The roof of a robot's torso, from which the whole machine is lifted. Datum: the middle of its top face.

- Torso sides: inner faces at x = ±97. Each has a ledge 10 mm below the top, from x = 87 to 97 and 52 mm long, with M3 threads at x = ±92, y = ±20 and a 2.5 mm dowel hole at x = ±92, y = 0.
- Chest and back plates: inner faces at y = ±58. Each has M3 clearance holes 5 mm below the top, at x = 0, ±14.25, ±28.5, ±57 and ±85.5, and needs something to screw into.
- Two M8 lifting eyes at x = ±53.5, with shanks 10 mm long.
- Load: 340 N upwards on one eye alone.
- Low mass matters, since it sits at the top of a balancing machine.
- One a robot, 50 a year.

Lifting load comes in at two points and has to reach the edges. I mill the plate from 6061-T6, 193.8 x 116 x 10 mm, and pocket it from below to a 2.5 mm skin.

Under each eye an 8 mm rib stays at full depth from front to back, with a 20 mm boss for the M8 thread. Taken alone as a beam over 116 mm, the rib sees 170 N x 48 mm / 133 mm³ = 61 MPa beside the boss. The alloy yields at about 275 MPa.

The front and back rims are 10 mm wide, so the M3 threads in the edges can go 7 mm deep. The plate also stays solid over the ledges, where four countersunk M3 screws hold it and two pressed dowels set the distance between the torso's sides. Those sides stand 194 mm apart, and an edge of a plate as wide as that can foul a side before the dowels find their holes. So the plate is 193.8 mm wide, which leaves 0.1 mm at each side. Pocketing from below leaves a flat, closed top.

CAD program (CadQuery, mm):

```python
"""Top plate. z counts from the floor: the middle of the top face, the brief's datum, lies at (0, 0, 1254)."""

import math
import cadquery as cq

PIN_PRESS = 0.02
CLEARANCE = {2.5: 2.9, 3: 3.4, 4: 4.5, 5: 5.5, 6: 6.6}
DOWEL_D = 2.5
DOWEL_L = 6
TORSO_HALF = 58  # half its depth
TORSO_TOP = 1254
TOP_T = 10
SKIN = 2.5
SIDE_INNER = 97
SIDE_PLAY = 0.1  # between the plate and each torso side, so that the dowels alone locate them
LEDGE_X = 87
LEDGE_HALF = 26
LEDGE_SCREW_Y = 20
TOP_SCREWS = [(28.5 * k, TORSO_TOP - TOP_T / 2) for k in (-3, -2, -1, -0.5, 0, 0.5, 1, 2, 3)]
EYE_X = 53.5
EYE_THREAD = 8
CUTTER_R = 6.5

LEDGE_TOP, LEDGE_MIDDLE = TORSO_TOP - TOP_T, (LEDGE_X + SIDE_INNER) / 2


def level(z=0):
    return cq.Workplane("XY", origin=(0, 0, z))


def middle_pocket(eyes):
    return (
        level(TORSO_TOP - SKIN)
        .rect(2 * EYE_X - 8, 2 * TORSO_HALF - 20)
        .extrude(-TOP_T)
        .cut(eyes)
        .edges("|Z")
        .filter(lambda e: abs(e.Center().x) > EYE_X - 4.5)
        .fillet(CUTTER_R)
    )


def side_pocket(eyes):
    x0, x1, y = EYE_X + 4, SIDE_INNER - 4, TORSO_HALF - 10
    # the step beside the ledge is narrower than the cutter's radius, so its arc ends on the ledge's corner
    arc_x = x1 - CUTTER_R
    arc_y = LEDGE_HALF + math.sqrt(CUTTER_R**2 - (LEDGE_X - arc_x) ** 2)
    half_angle = math.acos((LEDGE_X - arc_x) / CUTTER_R) / 2
    mid_x = arc_x + CUTTER_R * math.cos(half_angle)
    mid_y = arc_y - CUTTER_R * math.sin(half_angle)
    return (
        level(TORSO_TOP - SKIN)
        .moveTo(x0, -y)
        .lineTo(x1, -y)
        .lineTo(x1, -arc_y)
        .threePointArc((mid_x, -mid_y), (LEDGE_X, -LEDGE_HALF))
        .lineTo(LEDGE_X, LEDGE_HALF)
        .threePointArc((mid_x, mid_y), (x1, arc_y))
        .lineTo(x1, y)
        .lineTo(x0, y)
        .close()
        .extrude(-TOP_T)
        .cut(eyes)
        .edges("|Z")
        .filter(lambda e: e.Center().x < x0 + 0.5 or abs(e.Center().y) > y - 0.5)
        .fillet(CUTTER_R)
    )


def edge_threads(spots, size, depth):
    front, back = [
        cq.Workplane("XZ", origin=(0, way * TORSO_HALF, 0))
        .pushPoints(spots)
        .circle(size / 2)
        .extrude(way * depth)
        for way in (-1, 1)
    ]
    return front, back


def make_top_plate():
    plate = level(TORSO_TOP).rect(2 * (SIDE_INNER - SIDE_PLAY), 2 * TORSO_HALF).extrude(-TOP_T)

    # pockets between two ribs under the eyes
    eyes = (
        level(LEDGE_TOP - 5)
        .pushPoints([(-EYE_X, 0), (EYE_X, 0)])
        .circle(EYE_THREAD + 2)
        .extrude(TOP_T + 10)
    )
    side = side_pocket(eyes)
    plate = plate.cut(middle_pocket(eyes)).cut(side).cut(side.mirror("YZ"))

    # screws and eyes, from the top
    plate = (
        plate.faces(">Z")
        .workplane(origin=(0, 0, TORSO_TOP))
        .rarray(2 * LEDGE_MIDDLE, 2 * LEDGE_SCREW_Y, 2, 2)
        .cskHole(CLEARANCE[3], 2.24 * 3, 90)
        .faces(">Z")
        .workplane(origin=(0, 0, TORSO_TOP))
        .pushPoints([(-EYE_X, 0), (EYE_X, 0)])
        .hole(EYE_THREAD)
    )

    top_dowels = (
        level(LEDGE_TOP)
        .pushPoints([(-LEDGE_MIDDLE, 0), (LEDGE_MIDDLE, 0)])
        .circle((DOWEL_D - PIN_PRESS) / 2)
        .extrude(DOWEL_L / 2)
    )
    front, back = edge_threads(TOP_SCREWS, 3, 7)
    return plate.cut(top_dowels).cut(front).cut(back)


result = make_top_plate()
```
